Housing for one screened RJ45 port on a circuit board; 480,000 a year. Heights are from the board's top, depths from the panel's face.

- Plug: body 11.68 x 6.6, latch 6.1 wide narrowing to 3.25. From the latch's shoulders it is 5.89 to the body's front and 8.23 to the nose, which is the upper part. Pull 50 N.
- Panel opening: 15.6 x 15.8, centred 8.5 high, 1.1 thick.
- Contacts: eight, 0.48 wide at 1.02 pitch, sprung upward. Hold their tops at 5.8 high, 10.9 deep. They stand in an insert 11.6 wide and 1.3 high, with V rails, 15.4 to 19.0 deep.
- Dust door: 1.0 pin, 14.4 long, axis 0.9 deep and 3.45 high. Its hub is 1.7 across; its leaf is 11.5 wide, 0.9 thick and reaches 7.6 above the axis, with a heel 2.3 below. The leaf's top corners are cut, 0.9 wide and 1.8 high, to pass the shield's tongues. It swings in 90 degrees and must end level with the socket's floor.
- Board: 1.6 thick, front edge 4.6 deep, 2.7 holes at ±6, 10.8 deep.
- Shield: 0.3 brass over the top and sides. On each side a tongue, 7.0 to 10.5 high, runs forward from 14.3 to 5.7 deep and bends in to 5.5 from the middle, where it rubs on the plug's screen.

Room, shield not counted: 16.2 wide, 17 high, 19.3 deep. V-0.

The plug sets the depths. A 1 mm comb, 10.9 behind the face, stops its body and keeps the eight contacts apart under slot roofs at 5.8. The wall above the comb is open from 2.8 over the socket's floor, because the nose goes 2.3 further in.

The latch catches 4.75 behind the face. That leaves 6.15 to the comb for the plug's 5.89: 0.26 of play. The slot there is 4.0 wide, so each latch shoulder bears on 1.05 mm.

The socket is 11.84 wide at the comb and opens by half a degree of draft to 12.03, with a lead-in. The nose is 14.6 wide, 0.5 clear of the panel on each side. Seats of 1.2 mm with 0.9 throats let the door's pin snap in, and steps in the floor take the open door.

Two 2.5 mm pegs are hot-staked under the board. They are moulded straight, 3.4 long; the program shows them staked. At 50 N their shear is 50 / 9.8 = 5 MPa. The latch pulls about 13 above the board, so the housing also tips over the board's front edge, 6.2 ahead of the pegs. That lifts them with 50 x 13 / 6.2 = 105 N, or 105 / 9.8 = 11 MPa. Glass-filled PBT breaks at about 130 MPa, so they hold. The material is glass-filled PBT, V-0, moulded with the parting through the pegs and side pins for the seats.

The part in CadQuery (millimetres):

```python
"""Jack housing, with its pegs as staked. z = 0 is the board's top. The panel's face is at y = FACE, 4.3, and depths run from there toward -y."""

from math import radians, tan
import cadquery as cq

PLATE_T = 1.5
BOARD_T = 1.6
BEZEL_T = 2.8
JACK_W, JACK_H, JACK_FRONT, JACK_REAR, JACK_WALL, DRAFT = 15.8, 16, 2.9, -14.5, 1.1, 0.5
FACE = PLATE_T + BEZEL_T
NOSE_W = 14.6
NOSE_Z = (1.1, 15.9)
SOCKET_W, SOCKET_H, SOCKET_Z, PLUG_STOP = 11.84, 6.8, 4.4, FACE - 10.9
LATCH_W, LATCH_H, KEY_W, KEY_H, CATCH, LEAD_IN = 6.35, 8.4, 3.9, 10.5, 6.15, 0.6  # CATCH: before the stop; the socket lies deep enough for the shutter to swing clear of the contacts
SILL_H = 2.8  # the comb stops the plug's body; its nose passes over the comb, 8.3 behind the catch
COMB_T, COMB_Z, COMB_SLOT, WELL_W, WELL_Z = 1, (4.3, 5.8), (0.58, 0.74), 8.8, 2.5  # the slots' roofs hold the contacts down
HUB_END, POCKET_END, RAMP = 0.4, -4.5, 0.5  # room for the open shutter
CATCH_Z, CORING, CORING_X, CORING_Z = SOCKET_Z + LATCH_H - 0.4, 2.4, 5.4, 13.5
PEG_X = 6
PEG_Y = -6.5
PEGS = [(-PEG_X, PEG_Y), (PEG_X, PEG_Y)]
STAKE_D, STAKE_HEAD, STAKE_H = 2.5, 4, 1.2  # the pegs and their hot-staked heads
INSERT_W = 11.6
INSERT_H = 1.3
INSERT_L = 3.6
INSERT_Y = -12.9
RAIL = 0.5
CONTACT_PITCH = 1.02
PINS = [(i - 3.5) * CONTACT_PITCH for i in range(8)]
SHIELD_GAP = 0.4
TONGUE_Z, TONGUE_H, TONGUE_X, TONGUE_Y = 7, 3.5, 5.55, (-10, -3.2, -1.4)  # root, crest and tip
SHUTTER_T = 0.9
SEAT_D = 1.2
THROAT = 0.9
PIVOT_Y = FACE - SHUTTER_T
PIVOT_Z = SOCKET_Z - SHUTTER_T - 0.05


def across(y):
    """The upright plane at y, with x to the right and z up; it extrudes toward the rear."""
    return cq.Workplane("XZ", origin=(0, y, 0))


def forward(y):
    """The same plane seen from the front; it extrudes toward the front."""
    return cq.Workplane(cq.Plane(origin=(0, y, 0), xDir=(-1, 0, 0), normal=(0, 1, 0)))


def block(parting, w, h, z, length):
    """A drafted block with rounded corners, standing at z."""
    outline = cq.Sketch().rect(w, h).vertices().fillet(0.4)
    return parting.center(0, z + h / 2).placeSketch(outline).extrude(length, taper=DRAFT)


def insert_section():
    """The contact insert's section, with a V rail on each side."""
    x = INSERT_W / 2
    return [(-x, 0), (x, 0), (x + RAIL, INSERT_H / 2), (x, INSERT_H), (-x, INSERT_H), (-x - RAIL, INSERT_H / 2)]


def way(y, w, z0, z1):
    """A drafted room in the jack, from y to its face. Its sizes are those at the plug's stop."""
    grow = (FACE - PLUG_STOP) * tan(radians(DRAFT))
    return (
        across(FACE)
        .moveTo(0, (z0 + z1) / 2)
        .rect(w + 2 * grow, z1 - z0 + 2 * grow)
        .extrude(FACE - y, taper=DRAFT)
    )


back, roof = PLUG_STOP - COMB_T, SOCKET_Z + SOCKET_H
jack = (
    block(across(PEG_Y), JACK_W, JACK_H, 0, PEG_Y - JACK_REAR)
    .union(block(forward(PEG_Y), JACK_W, JACK_H, 0, JACK_FRONT - PEG_Y))
    .union(block(forward(JACK_FRONT), NOSE_W, NOSE_Z[1] - NOSE_Z[0], NOSE_Z[0], FACE - JACK_FRONT))
)

# pegs, hot-staked under the board
peg = (
    cq.Workplane("XZ")
    .polyline([
        (0, 1),
        (STAKE_D / 2, 1),
        (STAKE_D / 2, -BOARD_T),
        (STAKE_HEAD / 2, -BOARD_T),
        (STAKE_HEAD / 4, -BOARD_T - STAKE_H),
        (0, -BOARD_T - STAKE_H),
    ])
    .close()
    .revolve(360, (0, 0, 0), (0, 1, 0))
)
for x, y in PEGS:
    jack = jack.union(peg.translate((x, y, 0)))

# socket, with the latch's way above it and the contacts' well below; both have a lead-in
for room in ((PLUG_STOP, SOCKET_W, SOCKET_Z, roof), (PLUG_STOP, LATCH_W, SOCKET_Z, SOCKET_Z + LATCH_H), (PLUG_STOP, KEY_W, SOCKET_Z, SOCKET_Z + KEY_H),
             (JACK_FRONT, KEY_W, SOCKET_Z, JACK_H), (PLUG_STOP, WELL_W, WELL_Z, roof)):
    jack = jack.cut(way(*room))
for w, h in (SOCKET_W, SOCKET_H), (LATCH_W, LATCH_H):
    jack = jack.cut(
        across(FACE)
        .moveTo(0, SOCKET_Z + (h + LEAD_IN) / 2)
        .rect(w + 2 * LEAD_IN, h + LEAD_IN)
        .extrude(2 * LEAD_IN, taper=30)
    )

# steps for the shutter's heel, hub and leaf, a ramp up to the socket's floor, and the pins' seats
for y, z in (PIVOT_Y, 0), (HUB_END, WELL_Z), (POCKET_END, PIVOT_Z):
    jack = jack.cut(way(y, SOCKET_W, z, roof))
jack = jack.cut(
    cq.Workplane("YZ")
    .polyline([(POCKET_END - 2 * RAMP, SOCKET_Z), (POCKET_END, SOCKET_Z - RAMP), (POCKET_END, SOCKET_Z)])
    .close()
    .extrude(SOCKET_W / 2, both=True)
)
jack = jack.cut(cq.Workplane("YZ").moveTo(PIVOT_Y, PIVOT_Z).circle(SEAT_D / 2).extrude(JACK_W, both=True))
jack = jack.cut(
    cq.Workplane("YZ").moveTo(PIVOT_Y + SHUTTER_T, PIVOT_Z).rect(2 * SHUTTER_T, THROAT).extrude(JACK_W, both=True)
)

# from behind: open back, the insert's rails, flared comb, window for the plug's nose, the latch's catch, two corings, and slots for the shield's tongues
back_h = JACK_H - JACK_WALL - INSERT_H + 0.2
jack = jack.cut(
    forward(JACK_REAR)
    .moveTo(0, INSERT_H + back_h / 2)
    .rect(JACK_W - 2 * JACK_WALL, back_h)
    .extrude(back - JACK_REAR, taper=DRAFT)
)

insert_depth = INSERT_Y + INSERT_L / 2 - JACK_REAR
jack = jack.cut(forward(JACK_REAR).polyline(insert_section()).close().extrude(insert_depth))
jack = jack.cut(forward(JACK_REAR).moveTo(0, INSERT_H).rect(INSERT_W, 2 * INSERT_H).extrude(insert_depth))

slot_h = COMB_Z[1] - COMB_Z[0]
flared_h = slot_h + COMB_T / 3
slot = (
    across(PLUG_STOP)
    .moveTo(0, COMB_Z[0] + slot_h / 2)
    .rect(COMB_SLOT[0], slot_h)
    .workplane(offset=COMB_T)
    .moveTo(0, COMB_Z[0] + flared_h / 2)
    .rect(COMB_SLOT[1], flared_h)
    .loft()
)
for x in PINS:
    jack = jack.cut(slot.translate((x, 0, 0)))

for w, h in (SOCKET_W, SOCKET_H - SILL_H), (LATCH_W, LATCH_H - SILL_H):
    jack = jack.cut(forward(back).moveTo(0, SOCKET_Z + SILL_H + h / 2).rect(w, h).extrude(COMB_T))

catch_h = SOCKET_Z + KEY_H - CATCH_Z + 0.1
jack = jack.cut(
    forward(back)
    .moveTo(0, CATCH_Z + catch_h / 2)
    .rect(LATCH_W + 0.3, catch_h)
    .extrude(COMB_T + CATCH, taper=DRAFT)
)
jack = jack.cut(
    forward(back)
    .pushPoints([(-CORING_X, CORING_Z), (CORING_X, CORING_Z)])
    .rect(CORING, CORING)
    .extrude(JACK_FRONT - back - 1.5, taper=DRAFT)
)
jack = jack.cut(
    forward(JACK_REAR)
    .pushPoints([(x, TONGUE_Z + TONGUE_H / 2) for x in (-JACK_W / 2, JACK_W / 2)])
    .rect(JACK_W - 2 * TONGUE_X + 2 * SHIELD_GAP, TONGUE_H + 2 * SHIELD_GAP)
    .extrude(TONGUE_Y[2] + SHIELD_GAP - JACK_REAR, taper=DRAFT)
)

result = jack
```
